This is the pumping piston of a hand pallet truck, pressed down by a roller on the handle and returned by a spring.

Datum: the mouth of its 18 mm bore, which points up and is 70 mm deep. A seal and a wiper sit in the bore's top 16 mm, and the piston is pushed in past them. At rest the roller's lowest point is 63.4 mm above the mouth; it then goes down 32.9 mm. The roller is 24 mm in diameter, and its contact wanders from 1 mm on one side of the piston's axis to 4.6 mm on the other.

The spring surrounds the bore and acts through a loose cap with an 18.2 mm hole. The cap's top is 43.4 mm above the mouth at rest, and pushes up with 183 N, rising to 1,180 N.

Oil pressure reaches 25 MPa. 1,000 are needed each year.

Oil at 25 MPa on 254 mm² pushes back with 6.4 kN, and a seal has to live on the same surface that slides in an iron or steel bore. So the plunger is C45, turned, induction hardened, ground and hard chromed, 0.05 mm under 18 mm.

It has two diameters. The head is 22 mm across and 20 mm long, which reaches from the spring's cap up to the roller. Its shoulder rests on the cap, so the spring lifts the plunger without any fastening. The head's flat top is 20 mm across inside its chamfer, and the roller's contact stays well within it.

The total length is 90 mm. At rest 26.6 mm are in the bore, past both seal and wiper. At the bottom of the stroke the end is still 10.6 mm from the bore's floor, so it never strikes. A slim taper, 2 mm long, leads the end through the seal.

CAD program (CadQuery, mm):

```python
"""Plunger, upright along z. z = 0 is the top of its head, 63.4 mm above the bore's mouth at rest."""

import cadquery as cq

play = 0.05
plunger_d = 18
plunger_l = 90
plunger_head = 20

r = (plunger_d - play) / 2

result = (
    cq.Workplane("XZ")
    .polyline(
        [
            (0, -plunger_l),
            (r - 0.7, -plunger_l),
            (r, 2 - plunger_l),
            (r, -plunger_head),
            (11, -plunger_head),
            (11, -1),
            (10, 0),
            (0, 0),
        ]
    )
    .close()
    .revolve(360, (0, 0, 0), (0, 1, 0))
)
```
